When a seam welder's carriage nears the end of its weld, a dog on the drive chain's other run has to turn a switch; 60 dogs are needed a year. The chain, 7.8 mm wide and 5.8 mm high, slides on a rail and takes the dog along by two 3 mm pins, 12.7 mm apart, that stand in its links, at 33 mm/s toward the switch and 355 mm/s back. The rail's outer face lies 6 mm from the chain's middle and has a groove 2 mm deep, from 4.9 to 8.9 mm below the rail's top, while the switch's shaft is 37.6 mm above that top, with a 26 mm lever that hangs 35 degrees off plumb, carries an 18 mm roller and must turn by 26 degrees.

The only load is a switch lever, but the chain is too slack to hold a dog upright against it. So the dog sits astride the chain and is guided by the rail. A lip 3.6 mm high reaches into the 4 mm groove and keeps the dog from lifting or tipping.

The crest's height follows from the switch. At 16.1 mm above the rail it lifts the roller until the lever stands at arccos((37.6 - 16.1 - 9) / 26) = 61 degrees, which is 26 more than at rest. Both ends of the crest slope at 45 degrees, so the roller climbs instead of meeting a square edge.

The slot for the chain is 8 mm wide, 0.1 mm clear on each side. Above it the pins are pressed into 10.2 mm of metal. The dog is 30 mm long, which leaves room for both pins and the slopes.

It is milled from C45, which holds the pressed pins and stands up to the roller.

CAD program (build123d, mm):

```python
"""Chain dog. Pinned astride the chain's upper run, it slides in the rail's groove, and has turned the end switch by 26 degrees 16 mm before the carriage meets its buffer. Zero is in the chain's middle across, and in height on the sprockets' axis, 25.4 mm under the rail's top."""

import math
from build123d import *

X, Y, Z = Vector(1, 0, 0), Vector(0, 1, 0), Vector(0, 0, 1)
CUT = Mode.SUBTRACT
SNUG = 0.02
CHAIN_PITCH = 6.35
CHAIN_HIGH = 5.8
CHAIN_WIDE = 7.8
TEETH = 28
SPROCKET_R = CHAIN_PITCH / 2 / math.sin(math.pi / TEETH)
CHAIN_LINKS, CHAIN_PIN = (-CHAIN_PITCH, CHAIN_PITCH), (3, 16)  # the pins' places along the dog, each in the middle of a link; a pin's diameter and length
DOG_Y = (-9, 7)
DOG_Z = (25.5, 41.5)
DOG_GROOVE = (16.5, 20.5)


def facing(at, normal, x_dir=None):
    """A place whose z stands on a face."""
    normal = Vector(normal)
    return Plane(origin=at, x_dir=x_dir or (Y if abs(normal.X) > 0.9 else X), z_dir=normal).location


def boss(d, points, way, length, mode=Mode.ADD):
    with Locations(*[facing(p, way) for p in points]):
        Cylinder(d / 2, length, align=(Align.CENTER, Align.CENTER, Align.MIN), mode=mode)


def drill(d, points, way, depth):
    boss(d, points, way, depth, CUT)


def prism(axis, span, outline, mode=Mode.ADD):
    """An outline extruded along an axis; its points are (y, z), (x, z) or (x, y), with a third number for a corner's radius."""
    low, high = sorted(span) if isinstance(span, tuple) else (-span, span)
    plane = {"x": Plane.YZ.offset(low), "y": Plane.XZ.offset(-high), "z": Plane.XY.offset(low)}[axis]
    with BuildSketch(plane, mode=Mode.PRIVATE) as sketch:
        Polygon(*[p[:2] for p in outline], align=None)
        for u, v, radius in (p for p in outline if len(p) == 3):
            fillet(sketch.vertices().sort_by_distance((u, v, 0))[0], radius)
    extrude(sketch.sketch, high - low, dir=plane.z_dir, mode=mode)


low, high, top, half = DOG_GROOVE[0] + 0.2, DOG_GROOVE[1] - 0.2, round(SPROCKET_R + CHAIN_HIGH / 2, 1), CHAIN_WIDE / 2 + 0.1
(front, back), (sole, crest) = DOG_Y, DOG_Z
section = [(front, low), (-4.3, low), (-4.3, high), (-6.2, high), (-6.2, sole), (-half, sole), (-half, top), (half, top), (half, sole), (back, sole), (back, crest), (front, crest)]
with BuildPart() as p:
    prism("x", 15, section)
    prism("y", 10, [(-15, low), (15, low), (15, crest - 6), (9, crest), (-9, crest), (-15, crest - 6)], Mode.INTERSECT)
    drill(CHAIN_PIN[0] - SNUG, [(x, 0, top) for x in CHAIN_LINKS], Z, crest - top)

result = p.part
```
